An actuator's rod tilts a fogger through a joint that must come apart by hand tools when the actuator is changed. The rod's eye, 18 mm wide with a 10.05 mm bore, sits midway between two 12 mm plates with 10 mm holes, whose outer faces are 60 mm apart; as the fogger rises, the joint swings in between two fixed walls, each 33.2 mm from the middle, though with the fogger level it lies clear behind them. The pull reaches 1.1 kN, the joint turns slowly through about 16° outdoors, and 50 are wanted a year.

With a wall 3.2 mm outside each plate, nothing tall can hold this pin. I use a flat head, 15 mm across and 2.4 mm thick, at one end and a circlip at the other. Both ends stand 32.5 mm from the middle, which leaves 0.7 mm to the walls. With the fogger level, the clip comes off and the pin slides out sideways.

The shank is 9.96 mm, an easy fit in the 10 mm holes. The grip is 60.2 mm, so the plates are not squeezed.

Taken as a beam on the plates' middles, 48 mm apart, with 1.1 kN at its centre, it sees 13 N m and about 140 MPa. C45 bears that as delivered. It is turned between collet and centre and zinc-plated.

The model, in build123d:

```python
"""Clevis pin. z runs along it from the head's inner face; the joint's middle is at z = 30.1."""

from build123d import *

LEAD = 0.5  # lead-in chamfer
RUN = 0.04  # play of the pin in the plates' holes
END_PLAY = 0.2
CIRCLIPS = {8: (7.6, 0.8, 3.2), 10: (9.6, 1, 3.3), 12: (11.5, 1, 3.3), 17: (16.2, 1, 3.8), 20: (19, 1.2, 4)}  # DIN 471: groove, thickness, lugs
CHEEK_T = 12
CHEEK_Y = 24


def half(*corners):
    """Half a section through the z axis. A corner is (diameter, z), or (diameter, z, chamfer)."""
    with BuildSketch(Plane.XZ) as section:
        Polygon(*[(c[0] / 2, c[1]) for c in corners], align=None)
        for d, z, size in [c for c in corners if len(c) == 3]:
            chamfer(section.vertices().sort_by_distance((d / 2, z))[0], size)
    return section.sketch


def groove(shaft, at):
    """The corners of a circlip's groove that begins at z = at."""
    floor, thickness, _ = CIRCLIPS[shaft]
    return [(shaft, at), (floor, at), (floor, at + thickness + 0.1), (shaft, at + thickness + 0.1)]


CLEVIS_GRIP = 2 * CHEEK_Y + CHEEK_T + END_PLAY
size = 10
grip = CLEVIS_GRIP
end = 2.4

pin = size - RUN
with BuildPart() as axle:
    revolve(half((0, -end), (1.5 * size, -end, LEAD), (1.5 * size, 0), (pin, 0), *[(min(d, pin), z) for d, z in groove(size, grip)], (pin, grip + end, LEAD), (0, grip + end)), Axis.Z)

result = axle.part
```
